A putty mill's rotor sits above its motor, and this spindle joins them. Heights are from the motor's flange face, upward.

- Motor shaft: 19 mm, up to 40, with a 6 mm key. It may give torque but must take no thrust.
- Ball bearing: bore 30, from 8 to 31.8; it locates the spindle both ways.
- Slinger disc: bore 30, from 44 to 48.
- Lip seal for 25 mm, from 49 to 56, with grease above it.
- Face seal for 25 mm, from 69.5 to 92.5.
- Rotor: bore 19, from 92.5 to 118, driven by a key 6 x 6 x 18 and held by an M6 screw from above.

Speed is 2850 rpm, torque 3.6 N m, 8 in a peak. Feed pressure pushes the rotor down with 2 kN. Wet putty is above the seals. 200 a year.

Torque is small; thrust and seal wear decide the shape. The spindle is hollow below and slides over the motor's shaft, with a socket to height 43, past the shaft's end at 40. So no thrust reaches the motor.

A 36 mm collar sits on the bearing's inner ring. Beyond the ring's 1 mm chamfer its shoulder touches 214 mm², so 2 kN presses with under 10 MPa. A circlip below the bearing stops it from lifting.

From there the diameters only step down, 30, 25 and 19, so slinger, seals and rotor all go on from above. A short taper below the rotor's seat leads the seals on.

The key slot in the socket runs out into a 7 mm side hole, which also lets air out when the motor goes in. The top has a blind M6 thread.

It is turned from 420, which resists wet putty and can be hardened. The seal track is induction hardened, then the seats are ground.

The model, in CadQuery:

```python
"""Mill spindle."""

import cadquery as cq

TAP_DRILL = {3: 2.5, 4: 3.3, 5: 4.2, 6: 5, 8: 6.8, 10: 8.5, 12: 10.2}
POST_THREAD = (23, 18)
EXTERNAL_CIRCLIP_GROOVE = 28.6  # groove diameter
CIRCLIP_SLOT = 1.6  # groove width
THRUST_BORE = 30
THRUST_W = 23.8
THRUST_Z = 8
SPINDLE_ENDS, SPINDLE_SOCKET, SPINDLE_COLLAR, SPINDLE_VENT, MILL_JOURNAL, ROTOR_BORE = (3, 117), 43, 36, (7, 39), 25, 19
SLINGER_Z = (44, 48)
ROTOR_LOW = 92.5
IEC_80_B14 = dict(flange=120, thick=12, circle=100, hole=6, spigot=80, rise=3, neck=120, shaft=19, out=40, key=6, tap=6, body=156, long=237, reach=124, box=98)


def turn(*corners, z=0):
    """A round piece through the (diameter, z) corners of its half section, raised by z."""
    points = [(d / 2, h) for d, h in corners]
    return cq.Workplane("XZ", origin=(0, 0, z)).polyline(points).close().revolve(360, (0, 0), (0, 1))


def blind_hole(d, depth, tapped, z):
    """The room of a tapped hole that runs down from z and ends in the drill's point."""
    drill = TAP_DRILL[d]
    return turn((0, 0), (d, 0), (d, -tapped), (drill, -tapped), (drill, -depth), (0, -depth - 0.3 * drill), z=z)


def keyway(key, shaft_d, z):
    """The room of a closed DIN 6885 keyway in the +x side of a shaft along z."""
    width, _, length, deep = key
    return cq.Workplane("YZ", origin=(shaft_d / 2 - deep, 0, z)).slot2D(length, width, 90).extrude(deep)


def keyway_top(key, shaft_d):
    """From the axis to the floor of the hub's keyway."""
    return shaft_d / 2 + key[1] - key[3] + 0.3


MILL_KEY = (6, 6, 18, 3.5)
THRUST_TOP = THRUST_Z + THRUST_W
SPINDLE_SEAT, SPINDLE_END, MILL_KEY_Z = THRUST_BORE + 0.01, ROTOR_BORE - 0.02, (ROTOR_LOW + SPINDLE_ENDS[1]) / 2

bore, (low, top), (vent, vent_z) = IEC_80_B14["shaft"], SPINDLE_ENDS, SPINDLE_VENT
groove = [(SPINDLE_SEAT, THRUST_Z - CIRCLIP_SLOT), (EXTERNAL_CIRCLIP_GROOVE, THRUST_Z - CIRCLIP_SLOT), (EXTERNAL_CIRCLIP_GROOVE, THRUST_Z), (SPINDLE_SEAT, THRUST_Z)]

# slides on the motor's greased shaft, which gives it torque and takes no thrust
spindle = (
    turn((0, SPINDLE_SOCKET), (bore, SPINDLE_SOCKET), (bore, low), (SPINDLE_SEAT, low), *groove, (SPINDLE_SEAT, THRUST_TOP), (SPINDLE_COLLAR, THRUST_TOP),
         (SPINDLE_COLLAR, SLINGER_Z[0]), (SPINDLE_SEAT, SLINGER_Z[0]), (SPINDLE_SEAT, SLINGER_Z[1]), (MILL_JOURNAL, SLINGER_Z[1]), (MILL_JOURNAL, ROTOR_LOW - 2), (MILL_JOURNAL - 1.4, ROTOR_LOW),
         (SPINDLE_END, ROTOR_LOW), (SPINDLE_END, top), (0, top))
    .faces("<Z or >Z").edges().chamfer(0.5)
    .edges("%CIRCLE")
    .filter(lambda e: abs(e.Center().z - SLINGER_Z[1]) < 0.01 and e.radius() > MILL_JOURNAL / 2 + 1)
    .chamfer(0.5)
)

socket_keyway = cq.Workplane(origin=(0, 0, low)).box(keyway_top(MILL_KEY, bore), MILL_KEY[0], vent_z - low, centered=(False, True, False))
spindle = spindle.cut(socket_keyway)

# the keyway runs out in it, and it vents the socket
vent_hole = cq.Workplane("YZ", origin=(bore / 4, 0, vent_z)).circle(vent / 2).extrude(SPINDLE_COLLAR - bore / 4)
spindle = spindle.cut(vent_hole)

spindle = spindle.cut(keyway(MILL_KEY, ROTOR_BORE, MILL_KEY_Z))
spindle = spindle.cut(blind_hole(6, *POST_THREAD, top))

result = spindle
```
